We want one wheel for every place in a rubber track: six on the ground and two as idlers, 800 a year.

Datum is the wheel's middle plane and axis. The running radius is 65 mm. The track's guide horns pass in two rows through the wheel's middle: 42.3 mm wide overall at the running face, 33 mm at their tips, 27 mm high. The frame's cheeks stand at ±50 mm.

The wheel turns on two sealed 6204 bearings (20 x 47 x 14) on a fixed axle, with a 20 mm spacer between their inner rings. Outside each bearing a 46.4 mm dirt disc sits on the axle, its outer face 29.2 mm from the middle, and should run inside the wheel's bore.

Road wheels carry 1.5 kN on average. The idler is the worst: 5.8 kN steady, 8.6 kN peak. Mud and stones throughout.

Ductile iron takes knocks from stones, and 800 a year justify a pattern with a core but no die. So the wheel is sand-cast, then turned on treads, bearing seats and groove, and zinc-plated.

It is 90 mm wide, which leaves 5 mm at each cheek. Between two 21 mm treads lies a groove 48 mm wide at the rim and 31 mm deep, so the horns have 2.8 mm at each side at the rim, 1.8 mm at their tips, and 4 mm under these. The iron under the groove is still 10.5 mm thick over the bearings. Each side is dished 13 mm to save weight.

The seats are 46.98 mm, a press fit. One bearing lies against a shoulder 10 mm from the middle and is held by a circlip. The other shoulder is at 9 mm, so the second bearing stops on the spacer and is not squeezed. The seats run on to 32 mm, and turn round the dirt discs with 0.3 mm of gap.

CAD program (FreeCAD, mm):

```python
"""Wheel. The outer bearing locates it, between shoulder and circlip. The inner one is driven in by both its rings until it meets the spacer."""

from math import sin, tan

import FreeCAD as App
import Part
from FreeCAD import Vector

WHEEL_R = 65
WHEEL_W = 90
WHEEL_GROOVE_R, WHEEL_GROOVE_W, WHEEL_HUB_W = 34, 48, 64
SPACER_L = 20
WHEEL_SHOULDER = (SPACER_L / 2, SPACER_L / 2 - 1)  # from the middle: the outer bearing lies against it, the inner one stops on the spacer, clear of it
B6204 = (20, 47, 14, 28.6)
CLIP_47 = (49.5, 1.85, 1.75, 38.2)  # DIN 472: groove, groove width, ring thickness, inside
GRIP = 0.02


def outline(*corners):
    """A face through corners (x, z), or (x, z, radius) where they are rounded."""
    points = [Vector(c[0], 0, c[1]) for c in corners]
    ends, edges = [], []
    for k, point in enumerate(points):
        back = (points[k - 1] - point).normalize()
        ahead = (points[(k + 1) % len(points)] - point).normalize()
        radius, half = (*corners[k], 0)[2], back.getAngle(ahead) / 2
        ends.append((point + back * (radius / tan(half)), point + ahead * (radius / tan(half))))
    for k, (start, end) in enumerate(ends):
        radius = (*corners[k], 0)[2]
        if radius:
            back = (start - points[k]).normalize()
            ahead = (end - points[k]).normalize()
            half = back.getAngle(ahead) / 2
            middle = points[k] + (back + ahead).normalize() * (radius / sin(half) - radius)
            edges.append(Part.Arc(start, middle, end).toShape())
        following = ends[(k + 1) % len(ends)][0]
        if (following - end).Length > 1e-6:
            edges.append(Part.LineSegment(end, following).toShape())
    return Part.Face(Part.Wire(edges))


def turned(*corners):
    """A body of revolution about Z through corners (radius, z)."""
    return outline(*corners).revolve(Vector(0, 0, 0), Vector(0, 0, 1), 360)


def wheel_profile(seat):
    """Half of a wheel's section from its middle plane: the bore and dish, then the rim and groove."""
    hub, rim = WHEEL_HUB_W / 2, WHEEL_W / 2
    bore = (B6204[1] - GRIP) / 2
    inside = [(bore - 2.5, 0), (bore - 2.5, seat), (bore, seat), (bore, hub - 0.8), (bore + 0.8, hub), (WHEEL_R - 9, hub, 3), (WHEEL_R - 6, rim)]
    outside = [(WHEEL_R - 1.5, rim), (WHEEL_R, rim - 1.5), (WHEEL_R, WHEEL_GROOVE_W / 2), (WHEEL_GROOVE_R, WHEEL_GROOVE_W / 2 - 6.5, 5), (WHEEL_GROOVE_R, 0)]
    return inside, outside


WHEEL_CLIP_Z = SPACER_L / 2 + B6204[2]

outer, inner = [sum(wheel_profile(seat), [])[1:-1] for seat in WHEEL_SHOULDER]
wheel = turned(*outer, *[(c[0], -c[1], *c[2:]) for c in inner[::-1]])
wheel = wheel.cut(Part.makeCylinder(CLIP_47[0] / 2, CLIP_47[1], Vector(0, 0, WHEEL_CLIP_Z)))

result = wheel
Part.show(result)
```
